Two fixed screws limit the swing of an actuator's shaft, and this piece on the shaft strikes them. Datum: shaft axis at the piece's underside, z up, shaft at rest.

- Shaft seat: flats 53.84 mm apart in x and 51.84 mm in y, corners on a 64 mm circle, on a shoulder at z = 0. The piece must not fit a quarter turn out.
- Screws: M16, pointing toward -y, at x = ±36, z = 15, tips at y = 34. The one at x = -36 stops the shaft at rest, the other after 90 degrees anticlockwise. Each is adjustable by 5 degrees.
- Load: 30 kN from a screw at full travel, 13 kN at rest, nearly half as much again when a screw is set 5 degrees in; struck at every stroke.
- A thrust washer, 66 mm outside and 50.5 mm bore, runs on top at z = 35.
- Room: radius 55 mm up to z = 20.5, 41 mm above.
- Greased, -20 to +80 C.
- 2,000 needed yearly.

At full travel the cam passes 30 kN x 36 mm = 1,080 N m into the shaft, in blows. I forge it in 42CrMo4 and quench and temper it before milling, so that the hole keeps its size.

A lobe of 54 mm radius and 20 mm height just fits the room and reaches past the screws' axes. It runs round from one stop face to the other. Both faces lie 34 mm from the axis and at 90 degrees to each other, so they meet the screw tips squarely at rest and after a quarter turn. They are milled; the rest of the outline keeps its 5 degree forging draft.

A slimmer hub rises to 35 mm. It gives the hole its full length on the flats and carries the thrust washer. The hole is 54 by 52 mm: 0.16 mm of play the right way round, and no fit a quarter turn out. It still fits half a turn out, but that shows when the screws are fitted, as the lobe then keeps both from reaching their places.

The part in FreeCAD (millimetres):

```python
"""Stop cam."""

import FreeCAD as App
import Part
from FreeCAD import Vector
from math import cos, radians, sin, tan

BORE_D = 200
SPOT_Z = 223.5
CAM_SEAT = (54, 52)
THRUST_T = 2
END_PLAY = 0.5
STOP_L = 90
STOP_HEAD_Y = 124
STOP_FACE = STOP_HEAD_Y - STOP_L  # from the shaft's axis to the screws' tips
CAM_Z, CAM_HUB_R, CAM_LOBE_R, CAM_LOBE_H = 186, 40, 54, 20
CAM_H = SPOT_Z - END_PLAY - THRUST_T - CAM_Z
CAM_DRAFT, CAM_FACE_STOCK, CAM_FACE_FROM, CAM_FACE_R = 5, 2, 26, 6
CAM_HOLE_R = 9
BORE_R = BORE_D / 2

DIAGONAL = Vector(1, -1, 0)  # normal of the plane that the cam is symmetric about


def slope(angle):
    return tan(radians(angle))


def rounded_corner(r, z, radius):
    """Three points of the arc between a drafted wall and the flat at z; a hollow corner has a negative radius."""
    lean, middle = radians(CAM_DRAFT), radians((90 + CAM_DRAFT) / 2)
    length = radius / tan(middle)
    on_wall = Vector(r + length * sin(lean), 0, z - length * cos(lean))
    on_arc = Vector(r - length + radius * cos(middle), 0, z - radius + radius * sin(middle))
    on_flat = Vector(r - length, 0, z)
    return on_wall, on_arc, on_flat


def cam_forging():
    """The cam as forged, parted half way up its lobe."""
    parting, lean, edge = CAM_LOBE_H / 2, slope(CAM_DRAFT), STOP_FACE + CAM_FACE_STOCK
    below = parting * lean

    # the lobe reaches from one stop face round to the other
    low, high, far = parting - CAM_H, parting + CAM_H, edge - CAM_H * lean
    outline = Part.makePolygon([Vector(-BORE_R, y, z) for y, z in
                                [(-BORE_R, low), (far, low), (edge, parting), (far, high), (-BORE_R, high), (-BORE_R, low)]])
    half = Part.Face(outline).extrude(Vector(BORE_R, 0, 0))
    sector = half.fuse(half.mirror(Vector(0, 0, 0), DIAGONAL))

    rim = rounded_corner(CAM_LOBE_R - below, CAM_LOBE_H, 2)
    root = rounded_corner(CAM_HUB_R - below, CAM_LOBE_H, -4)
    rest = Part.makePolygon([root[0], Vector(0, 0, root[0].z), Vector(0, 0, 0), Vector(CAM_LOBE_R - below, 0, 0),
                             Vector(CAM_LOBE_R, 0, parting), rim[0]])
    section = Part.Wire([Part.Arc(*rim).toShape(),
                         Part.LineSegment(rim[2], root[2]).toShape(),
                         Part.Arc(root[2], root[1], root[0]).toShape()] + rest.Edges)
    lobe = Part.Face(section).revolve(Vector(0, 0, 0), Vector(0, 0, 1), 360).common(sector)

    # drawn on the -x side, so that the hub's seam is inside the lobe
    section = Part.makePolygon([Vector(-r, 0, z) for r, z in
                                [(0, 0), (CAM_HUB_R - below, 0), (CAM_HUB_R, parting),
                                 (CAM_HUB_R - (CAM_H - parting) * lean, CAM_H), (0, CAM_H), (0, 0)]])
    hub = Part.Face(section).revolve(Vector(0, 0, 0), Vector(0, 0, 1), 360)
    return hub.fuse(lobe).removeSplitter()


def cam_face_cuts():
    """The cutter's sweeps along the two stop faces: for rest, then for full travel."""
    line = STOP_FACE + CAM_FACE_R
    inner, outer = line - CAM_FACE_R, line + CAM_FACE_R
    sides = Part.makePolygon([Vector(-CAM_FACE_FROM, outer, 0), Vector(-CAM_LOBE_R, outer, 0),
                              Vector(-CAM_LOBE_R, inner, 0), Vector(-CAM_FACE_FROM, inner, 0)])
    end = Part.Arc(Vector(-CAM_FACE_FROM, inner, 0), Vector(-CAM_FACE_FROM + CAM_FACE_R, line, 0),
                   Vector(-CAM_FACE_FROM, outer, 0)).toShape()
    cut = Part.Face(Part.Wire(sides.Edges + [end])).extrude(Vector(0, 0, CAM_H))
    return [cut, cut.mirror(Vector(0, 0, 0), DIAGONAL)]


seat = Part.makeBox(CAM_SEAT[0], CAM_SEAT[1], CAM_H, Vector(-CAM_SEAT[0] / 2, -CAM_SEAT[1] / 2, 0))
seat = seat.makeFillet(CAM_HOLE_R, [e for e in seat.Edges if abs(e.CenterOfMass.z - CAM_H / 2) < 0.01])

cam = cam_forging()
for tool in cam_face_cuts() + [seat]:
    cam = cam.cut(tool)

# the seat's edges on the underside
seat_edges = [e for e in cam.Edges
              if abs(e.CenterOfMass.z) < 0.01 and all(v.Point.Length < STOP_FACE for v in e.Vertexes)]
cam = cam.makeChamfer(1, seat_edges)

result = cam
Part.show(result)
```
